A load deck rises and falls 60 mm on four rollers, each pushed up by a rotating piece on a shaft. Design that piece; 800 a year.

From the shaft's axis, the roller's centre is 95 mm up when the deck is raised. The roller is 30 mm in diameter and 14 mm wide. Half a turn takes the deck from bottom to top, in 5 s, and it should rest at both ends without loading the drive. A floor plate lies 88 mm below the axis.

The seat on the shaft is 20 mm, with a key 6 × 6 × 14, and starts at a shoulder. The bearing is 24 mm from that shoulder, and a spacer fills whatever you leave. The roller's track runs from 0.4 mm inboard of the shoulder to 13.6 mm outboard. Normally a roller bears 385 N; on an uneven load two of them carry everything, so 770 N.

A plain round disc set off centre does this. With 30 mm of offset it gives 60 mm of stroke, and at top and bottom the load points through the shaft, so it asks no torque. The raised roller touches 80 mm from the axis, which makes the disc 2 × (80 - 30) = 100 mm across. It turns 8 mm clear of the floor plate.

A round edge can be turned and then ground; a shaped profile would need milling and its own grinding set-up. The disc is 16 mm thick, to cover the roller's track.

770 N on a line 12.6 mm long, between the broken edges, gives a contact pressure of about 440 MPa, always over the same half of the edge. Hence 42CrMo4, hardened and ground.

The bore is 20.04 mm. Its keyway points toward the thick side, because only 10 mm of steel remains on the other. Four 24 mm holes take out 0.23 kg and leave at least 9 mm under the running surface.

CAD program (OpenSCAD, mm):

```openscad
// Cam. About its bore; the lobe points to +x.

$fn = 192;

CAM_D = 100;
CAM_T = 16;
THROW = 30;
CAM_EYES = [[22, 16], [-6, 28]];  // lighten it
CAM_EYE_D = 24;
eps = 0.01;

function post_profile(d, length, edge = 0.5) = [
    [0, 0], [d / 2 - edge, 0], [d / 2, edge],
    [d / 2, length - edge], [d / 2 - edge, length], [0, length]
];

// A box between these faces.
module block(x0, x1, y0, y1, z0, z1) {
    translate([x0, y0, z0])
        cube([x1 - x0, y1 - y0, z1 - z0]);
}

module holes(d, points, depth) {
    for (p = points)
        translate([p[0], p[1], -eps])
            cylinder(d = d, h = depth + 2 * eps);
}

// The bore, chamfered at both ends.
module bore() {
    rotate_extrude()
        polygon([
            [0, -eps], [10.52 + eps, -eps], [10.02, 0.5],
            [10.02, CAM_T - 0.5], [10.52 + eps, CAM_T + eps], [0, CAM_T + eps]
        ]);
}

difference() {
    translate([THROW, 0, 0])
        rotate_extrude()
            polygon(post_profile(CAM_D, CAM_T));
    bore();
    block(0, 12.8, -3, 3, -eps, CAM_T + eps);  // DIN 6885 keyway
    holes(CAM_EYE_D, [for (e = CAM_EYES, s = [-1, 1]) [THROW + e[0], s * e[1]]], CAM_T);
}
```
